Here is the hardest-worked pinion of a servo: it drives the output wheel. At stall it carries 2.4 N m and pushes with 488 N at the pitch circle; otherwise it turns at about 190 rpm, in grease.

Heights run from its lower end. It spins on a fixed 2.97 mm pin and rests on another gear's end face. The output wheel has 50 teeth, module 0.5, 20°, no profile shift; its axis is 17.5 mm away and its upper face is at 4.25 mm. A larger wheel, bore 10 mm and 2.8 mm thick, drives this pinion and is fixed on it between 4.7 and 7.5 mm. Above that, at 7.8 mm, is a standing brass bush, 5 mm across, which takes any upward thrust; the wheel mustn't rub on the housing around it. A drum on a neighbouring shaft leaves a radius of 6.9 mm.

Of the 17.5 mm between axes the output wheel takes 12.5. The remaining 5 mm is the pitch radius of 20 teeth of module 0.5, enough teeth to need no profile shift. The tips are 11 mm across, well clear of the drum.

About 4 mm of tooth is in contact, so the root sees roughly 488 / (4 × 0.5 × 0.32) = 760 MPa. That calls for case-hardened 16MnCr5.

For the driving wheel, the blank is turned down over 2.8 mm before hobbing, and ground to 10.04 mm after hardening, a 0.04 mm press in the 10 mm bore. Such a large stub keeps the grip far out, where the torque needs least force, and still leaves a 0.48 mm shoulder for the wheel.

A hub 5 mm across and 0.2 mm high tops it off. It meets the bush first, so the wheel's face stays clear. The honed 3 mm bore runs along the full 7.7 mm length, which steadies the gear against its two tooth forces.

The part in CadQuery (millimetres):

```python
"""Third pinion. It runs on its pin stub up, but is drawn stub down: z = 0 is the hub's face, and the brief's lower end is at z = 7.7."""

import math
import cadquery as cq

LEAD_IN = 0.3
THIRD_PINION = (0.5, 20, 0)
PRESSURE_ANGLE, BACKLASH = 20, 0.035  # the backlash comes off each gear's teeth; it leaves room for the scatter of the moulded centres
GEAR_EDGE = 0.15
THIRD_WHEEL_W, THIRD_PINION_W, HUB_D, HUB_H = 2.8, 7.5, 5, 0.2
LARGE_BORE = 10
LARGE_STUB = LARGE_BORE + 0.04
SHAFT_D = 3


def tip_d(gear):
    module, teeth, shift = gear
    return module * (teeth + 2 + 2 * shift)


def root_d(gear):
    return tip_d(gear) - 4.5 * gear[0]


def tooth_gap(gear, length):
    """The gap between two involute teeth, on +x."""
    module, teeth, shift = gear
    angle = math.radians(PRESSURE_ANGLE)
    pitch_r = module * teeth / 2
    base_r, root_r, end_r = pitch_r * math.cos(angle), root_d(gear) / 2, tip_d(gear) / 2 + 0.1 * module
    foot_r = root_r + 0.25 * module
    mid_r = (foot_r + end_r) / 2
    thickness = module * (math.pi / 2 + 2 * shift * math.tan(angle)) - BACKLASH

    def involute(a):
        return math.tan(a) - a

    def at(r, side):
        half_gap = math.pi / teeth - thickness / (2 * pitch_r) - involute(angle) + involute(math.acos(min(base_r / r, 1)))
        return (r * math.cos(half_gap), side * r * math.sin(half_gap))

    return (
        cq.Workplane("XY")
        .moveTo(*at(foot_r, -1))
        .threePointArc(at(mid_r, -1), at(end_r, -1))
        .lineTo(end_r + 0.1 * module, 0)
        .lineTo(*at(end_r, 1))
        .threePointArc(at(mid_r, 1), at(foot_r, 1))
        .threePointArc((root_r, 0), at(foot_r, -1))
        .close()
        .extrude(length)
    )


def tooth_gaps(gear, length):
    """All gaps of a gear; a tooth points along +x."""
    teeth = gear[1]
    return (
        cq.Workplane("XY")
        .polarArray(0, 180 / teeth, 360, teeth)
        .eachpoint(tooth_gap(gear, length).val())
    )


length = HUB_H + THIRD_PINION_W
bore_r, hub_r, stub_r, tip_r = SHAFT_D / 2, HUB_D / 2, LARGE_STUB / 2, tip_d(THIRD_PINION) / 2

# Thrust hub, stub and teeth, with a chamfered bore, as (radius, z)
section = [
    (bore_r, GEAR_EDGE),
    (bore_r + GEAR_EDGE, 0),
    (hub_r - HUB_H, 0),
    (hub_r, HUB_H),
    (stub_r - LEAD_IN / 2, HUB_H),
    (stub_r, HUB_H + LEAD_IN),
    (stub_r, HUB_H + THIRD_WHEEL_W),
    (tip_r, HUB_H + THIRD_WHEEL_W),
    (tip_r, length - GEAR_EDGE),
    (tip_r - GEAR_EDGE, length),
    (bore_r + GEAR_EDGE, length),
    (bore_r, length - GEAR_EDGE),
]

result = (
    cq.Workplane("XZ")
    .polyline(section)
    .close()
    .revolve(360, (0, 0, 0), (0, 1, 0))
    .cut(tooth_gaps(THIRD_PINION, length))
)
```
